- Joins a force-controlled grinding unit to a robot wrist. It is bolted to the wrist first; then the unit is lifted over it and screwed on from the wrist's side.
- Datum: wrist axis, on the wrist's face.
- Wrist, 63 mm across, ISO 9409-1-50-4-M6: recess 31.5 H7, M6 at 0, 90, 180 and 270° on a 50 mm circle, 6 mm pin at 225° on the same circle.
- Unit: pocket 80.4 x 74.4 mm, corners R6.2, 12 mm deep, its mouth level with the wrist's face. In its floor are M6 threads at (±33, ±30) and two 4 mm dowels at (±33, −13), standing 6 mm proud.
- Load: up to 52 N m of bending, and 150 N along the axis.
- The unit must go on one way round only.
- Workshop dust and splashes; 400 a year.

Two sets of M6 screws go in from opposite sides, so this is a flat plate with heads sunk in both faces. It is 12 mm thick and fills the pocket's depth. Each counterbore is 6.5 mm deep, which hides a 6 mm head and leaves 5.5 mm of metal under it.

The corner counterbores begin 39 mm from the axis. A key therefore passes beside the wrist, whose radius is 31.5 mm.

At 52 N m the most loaded wrist screw takes about 0.56 kN, with the plate tipping on the wrist's edge. That is light for an M6, so 6061-T6 does, milled from plate in two set-ups and anodised.

A spigot 31.48 mm across and 3 mm high centres it on the wrist. The outline has 0.2 mm of play all round, so the dowels alone locate the unit: one in a round hole, the other in a slot along x. They lie 13 mm off the axis, which rules out the wrong way round.

The model, in build123d:

```python
"""Robot adapter. z = 0 is the face on the pocket's floor, and z points to the wrist, whose face lies at z = 12 and whose axis at x = 0, y = 3."""

import math
from build123d import *

UP = (0, 0, 1)
DOWN = (0, 0, -1)
ABOVE, BELOW = (Align.CENTER, Align.CENTER, Align.MIN), (Align.CENTER, Align.CENTER, Align.MAX)
SIDES = (-1, 1)
CLEARANCE = {2.5: 2.9, 3: 3.4, 4: 4.5, 5: 5.5, 6: 6.6}
COUNTERBORE = {2.5: 5, 3: 6, 4: 8, 5: 9.5, 6: 11}
DOWEL_D = 4
DOWEL_HOLE = 7
DOWEL_SLOT = 5.5
LEAD_IN, REAMER_ROOM = 0.4, 0.6
AXIS_Y = 3  # y of the wrist's axis
FLANGE_CIRCLE = 50
FLANGE_THREAD = 6
FLANGE_PILOT = 31.5
FLANGE_PIN = 6
FLANGE_PIN_DEPTH = 7
*FLANGE_BOLTS, FLANGE_PIN_AT = [(FLANGE_CIRCLE / 2 * math.cos(math.radians(a)), AXIS_Y + FLANGE_CIRCLE / 2 * math.sin(math.radians(a))) for a in (0, 90, 180, 270, 225)]
ADAPTER_W = 80
ADAPTER_D = 74
ADAPTER_T = 12
ADAPTER_SINK = 6.5
SPIGOT_D, SPIGOT_H = FLANGE_PILOT - 0.02, 3
ADAPTER_SCREW_X, ADAPTER_SCREW_Y, ADAPTER_DOWEL_Y = 33, 30, -10  # the dowels lie off the middle, so it goes on one way round only
ADAPTER_SCREWS = [(i * ADAPTER_SCREW_X, AXIS_Y + j * ADAPTER_SCREW_Y) for i in SIDES for j in SIDES]
ADAPTER_DOWELS = [(s * ADAPTER_SCREW_X, ADAPTER_DOWEL_Y) for s in SIDES]
CORNER_R = 6


def at(point, axis, x_dir=None):
    """A place whose z points along axis."""
    return Plane(point, x_dir=x_dir, z_dir=axis).location


def facing(axis, points):
    """Places for holes in a face that looks along axis."""
    return Locations(*[at(p, axis) for p in points])


def bore(d, depth):
    Cylinder(d / 2, depth, align=BELOW, mode=Mode.SUBTRACT)


def counterbored(d, sink, depth):
    bore(CLEARANCE[d], depth)
    bore(COUNTERBORE[d], sink)


def reamed(d, depth):
    """A fitting hole with its lead-in, drilled a little deeper than it is reamed."""
    bore(d, depth)
    if d <= FLANGE_PIN:
        bore(round(d - 0.2, 1), depth + REAMER_ROOM)
    Cone(d / 2, d / 2 + LEAD_IN, LEAD_IN, align=BELOW, mode=Mode.SUBTRACT)


def dowel_slot(depth):
    """The second of two dowels sits in a slot; this one runs along x, and its mouth lies on z = 0."""
    with BuildPart() as slot:
        for mouth, length, taper in ((0, depth, 0), (2 * LEAD_IN, LEAD_IN, 45)):
            with BuildSketch():
                SlotOverall(DOWEL_SLOT + mouth, DOWEL_D + mouth)
            extrude(amount=length, taper=taper)
    return slot.part


with BuildPart() as adapter:
    with BuildSketch():
        with Locations((0, AXIS_Y)):
            RectangleRounded(ADAPTER_W, ADAPTER_D, CORNER_R)
    extrude(amount=ADAPTER_T)
    chamfer(adapter.edges().filter_by(Axis.Z, reverse=True), LEAD_IN)
    # ISO 9409-1-50-4-M6: spigot 31.5 h7, four holes for the wrist's M6 screws with their heads sunk underneath, pin hole 6 H7
    with Locations((0, AXIS_Y, ADAPTER_T)):
        Cylinder(SPIGOT_D / 2, SPIGOT_H, align=ABOVE)
    chamfer(adapter.edges().group_by(Axis.Z)[-1], LEAD_IN)
    with facing(DOWN, [(x, y, 0) for x, y in FLANGE_BOLTS]):
        counterbored(FLANGE_THREAD, ADAPTER_SINK, ADAPTER_T)
    with facing(UP, [(*FLANGE_PIN_AT, ADAPTER_T)]):
        reamed(FLANGE_PIN, FLANGE_PIN_DEPTH)
    with facing(UP, [(x, y, ADAPTER_T) for x, y in ADAPTER_SCREWS]):
        counterbored(FLANGE_THREAD, ADAPTER_SINK, ADAPTER_T)
    with facing(DOWN, [(*ADAPTER_DOWELS[0], 0)]):
        reamed(DOWEL_D, DOWEL_HOLE)
    with Locations(ADAPTER_DOWELS[1]):
        add(dowel_slot(DOWEL_HOLE), mode=Mode.SUBTRACT)

result = adapter.part
```
